- One side wall of the cover over a machine carriage. Two servo motors and their belts run inside and must lose their heat.
- Datum: x = 0 at the rear face of the carriage's upright plate, plus forwards; z = 0 at the top of its base plate.
- The cover's roof and back are one bent sheet that ends at this wall. Its outer line runs through (13, 492), (-153, 492), (-294, 300) and (-294, -15) mm.
- In front, another hood begins at x = 13.5 mm.
- M4 threads in the carriage's side face this wall at (7.5, 12), (7.5, 290) and (-165, -7.5) mm.
- Motors: one at x = -225, from z = 54 to 174 mm; one at x = -50, from z = 277 to 437 mm.
- Travels at 500 mm/s in falling wood dust.
- 60 a year.

Besides itself, the wall carries only half of the roof and back sheet, about 0.8 kg, so 1.5 mm DC01 is enough. It follows the roof's line exactly, so the two can be welded along their edges, and it ends at x = 13 mm, half a millimetre short of the next hood.

Heat has to get out while dust falls from above. Plain slots would let the dust in. I use louvres, pressed outwards by 8 mm and open only at the bottom. Six of them, each 90 mm long, stand at 45 mm pitch between z = 52 and 297 mm. That column lies between the two motors, beside the lower one and up to the foot of the upper. Alone, it would end 140 mm below the upper motor's top and 195 mm below the roof, and that motor's warm air would gather there. So three more of the same louvres stand at x = -80 mm, centred on z = 377, 422 and 467 mm. The highest opens 20 mm above the motor.

Outline, holes and louvres all come from one turret press, with a standard louvre tool and no bending afterwards.

Three 4.5 mm holes meet the M4 threads. Two are on the upright plate and one is far back on the base plate, so the long rear part can't swing.

CAD program (CadQuery, mm):

```python
"""Carriage cover far."""

import cadquery as cq

CLEAR = {3: 3.4, 4: 4.5, 5: 5.5, 6: 6.6, 8: 9, 10: 11}
SHEET = 1.5  # covers and panels; bent at an inner radius of one thickness
PLATE = 15
HOOD_FRONT = 13
REAR_COVER_BACK, REAR_COVER_KNEE, REAR_COVER_RIDGE, REAR_COVER_TOP = -294, 300, -153, 492
REAR_COVER_SCREWS = [(PLATE / 2, 12), (PLATE / 2, 290), (-165, -PLATE / 2)]
LOUVRE_L, LOUVRE_W, LOUVRE_H, LOUVRE_PITCH = 90, 20, 8, 45
REAR_LOUVRES = [(-151, 62 + k * LOUVRE_PITCH) for k in range(6)]
REAR_LOUVRES += [(-80, 377 + k * LOUVRE_PITCH) for k in range(3)]  # for the upper motor's warm air


def louvres(sheet, spots):
    """Hoods pressed out of a sheet whose inner face is y = 0, open downward."""
    end, edge, crest = LOUVRE_L / 2, LOUVRE_W / 2, LOUVRE_H
    ends = (
        cq.Workplane("XY")
        .polyline([(-end, 0), (end, 0), (end - LOUVRE_H, crest), (LOUVRE_H - end, crest)])
        .close()
        .extrude(edge, both=True)
    )
    hood = (
        cq.Workplane("YZ")
        .polyline([(0, -edge), (crest, -edge), (0, edge)])
        .close()
        .extrude(end, both=True)
        .intersect(ends)
    )
    for x, z in spots:
        sheet = sheet.union(hood.translate((x, SHEET, z))).cut(hood.translate((x, 0, z)))
    return sheet


back, low = REAR_COVER_BACK, -PLATE
cheek = (
    cq.Workplane("XZ")
    .polyline([
        (back, low),
        (HOOD_FRONT, low),
        (HOOD_FRONT, REAR_COVER_TOP),
        (REAR_COVER_RIDGE, REAR_COVER_TOP),
        (back, REAR_COVER_KNEE),
    ])
    .close()
    .extrude(-SHEET)
    .pushPoints(REAR_COVER_SCREWS)
    .circle(CLEAR[4] / 2)
    .cutBlind(-SHEET)
)

result = louvres(cheek, REAR_LOUVRES)
```
